Each lifting screw on the cart has a guide on either side of it, 75 mm away. They keep the screw's plate upright and stop it from turning. I need the sliding member.

Datum is the top of the fixed bed, which is 15 mm thick. The guide runs in a bronze bush, bore 20 H7, from 14 mm below the datum to 38 mm above it. The plate that carries it has its underside at 145 mm when lowered. It rises 60 mm in use and 63 mm at the hard stop. That stop is a disc fixed under the guide's lower end, which must then meet the bed's underside. An M8 screw holds the plate, and another the disc.

Braking pushes the raised deck sideways with about 800 N, shared by eight guides. Each screw also twists its plate with 6 N m. No grease; 1,600 a year.

The length follows from the upper stop: 145 mm up to the plate, 15 mm through the bed and 63 mm of travel make 223 mm.

If only half the guides share the braking force, one takes 200 N at 170 mm above its bush. That is 34 N m, or 43 MPa in a 20 mm shaft. The screw's twist adds just 6 N m / 150 mm = 40 N. Wear matters more than strength, so I use hardened shafting, ground and hard chromed, which suits a dry bronze bush.

Finished diameter is 19.9 mm. The 0.1 mm of play keeps two guides and a screw on one plate from binding over small errors in their spacing.

Both ends are faced square, because plate and disc seat on them, and have M8 threads 16 mm deep. The 1 mm chamfers let the shaft enter its bush without scraping the bronze. With both ends alike, it can't be fitted the wrong way round.

The model, in CadQuery:

```python
"""Guide shaft. z = 0 is its upper end, against the plate's underside: 145 mm above the bed's top when lowered."""

import cadquery as cq

PITCH = {3: 0.5, 4: 0.7, 5: 0.8, 6: 1, 8: 1.25, 10: 1.5, 12: 1.75}
DEPTH = {"seat": 17, "keeper": 13, "puller": 12, "guard": 10, "guide": 16, "deck": 12, "rail": 20, "tab": 16, "arm": 20, "contact": 13, "spacer": 12}  # blind threads
GUIDE_PLAY = 0.1
WALL_TOP = 330
TOP_T = 6
TOP_Z = WALL_TOP + TOP_T
STROKE = 60
OVERRUN = 3
STAND_TUBE = 120
STAND_SKIN = 1
STAND_H = STAND_TUBE - 2 * STAND_SKIN
BED_T = 15
BED_Z = TOP_Z + STAND_H + BED_T
BALL_PAIR = 6.5
GUIDE_D = 20
GUIDE_END = -BED_T - STROKE - OVERRUN  # from the bed's top
JACK_PLATE_T = 11.5
DECK_Z = 712
RAIL_SIDE = 40
TUBE = 40
FRAME_TOP = DECK_Z - RAIL_SIDE
FRAME_Z = FRAME_TOP - TUBE
JACK_PLATE_Z = FRAME_Z - BALL_PAIR - JACK_PLATE_T
GUIDE_L = JACK_PLATE_Z - BED_Z - GUIDE_END


def tapped(d, depth):
    """A blind thread, drilled three pitches deeper; it runs down from the origin."""
    drill = cq.Workplane("XY").circle((d - PITCH[d]) / 2).extrude(-(depth + 3 * PITCH[d]))
    return cq.Workplane("XY").circle(d / 2).extrude(-depth).union(drill)


hole = tapped(8, DEPTH["guide"])

result = (
    cq.Workplane("XY")
    .circle((GUIDE_D - GUIDE_PLAY) / 2)
    .extrude(-GUIDE_L)
    .edges("%CIRCLE")
    .chamfer(1)
    .cut(hole)
    .cut(hole.rotate((0, 0, 0), (1, 0, 0), 180).translate((0, 0, -GUIDE_L)))
)
```
